- Job: keep rain and rinse water out of a drone's electronics box at the seam round its service hatch.
- Hatch: octagonal, 168 mm across flats, in an opening 170 mm across flats. The undersides of hatch and surrounding plate are level.
- Below both lies a frame with an octagonal groove, on the same centre: 162.4 mm across flats inside, 175.6 mm outside, 2 mm deep, with 3 mm corner radii.
- Six M3 screws pull the hatch down on the frame.
- The hatch is opened for service and closed again on the same seal.
- Outdoors, 0 to 40 °C, with dilute pesticide.
- 300 a year.

The seam is 1 mm wide and runs right round, so I want one closed ring with no joint. Closed-cell foam seals under the light pull of six small screws and doesn't soak up spray. It is cut from sheet on a steel-rule die, which needs only two plain outlines.

The ring is 3 mm thick in a 2 mm groove, so closing the hatch squeezes it by a third. It measures 163 mm across flats inside and 175 mm outside. That makes the band 6 mm wide, with 0.3 mm free on either side in the groove, and it reaches 2.5 mm under both the hatch and the plate. The corners have the groove's 3 mm radius, so it drops in without being stretched.

The model, in FreeCAD:

```python
"""Hatch gasket."""

import math

import FreeCAD as App
import Part
from FreeCAD import Vector

GASKET = (163, 175)
GASKET_T = 3
UP = Vector(0, 0, 1)


def polar(radius, angle):
    a = math.radians(angle)
    return Vector(radius * math.cos(a), radius * math.sin(a), 0)


def hatch_sketch(across):
    radius = 3
    to_centre = (across / 2 - radius) / math.cos(math.radians(22.5))
    corners = []
    for i in range(8):
        angle = 22.5 + 45 * i
        centre = polar(to_centre, angle)
        corners.append([centre + polar(radius, angle + turn) for turn in (-22.5, 0, 22.5)])

    edges = []
    for i, (start, middle, end) in enumerate(corners):
        next_start = corners[(i + 1) % 8][0]
        edges.append(Part.Arc(start, middle, end).toShape())
        edges.append(Part.LineSegment(end, next_start).toShape())
    return Part.Face(Part.Wire(edges))


def band_sketch(inside, outside):
    """A band that follows the hatch's seam."""
    return hatch_sketch(outside).cut(hatch_sketch(inside)).Faces[0]


gasket = band_sketch(*GASKET).extrude(UP * GASKET_T)

result = gasket
Part.show(result)
```
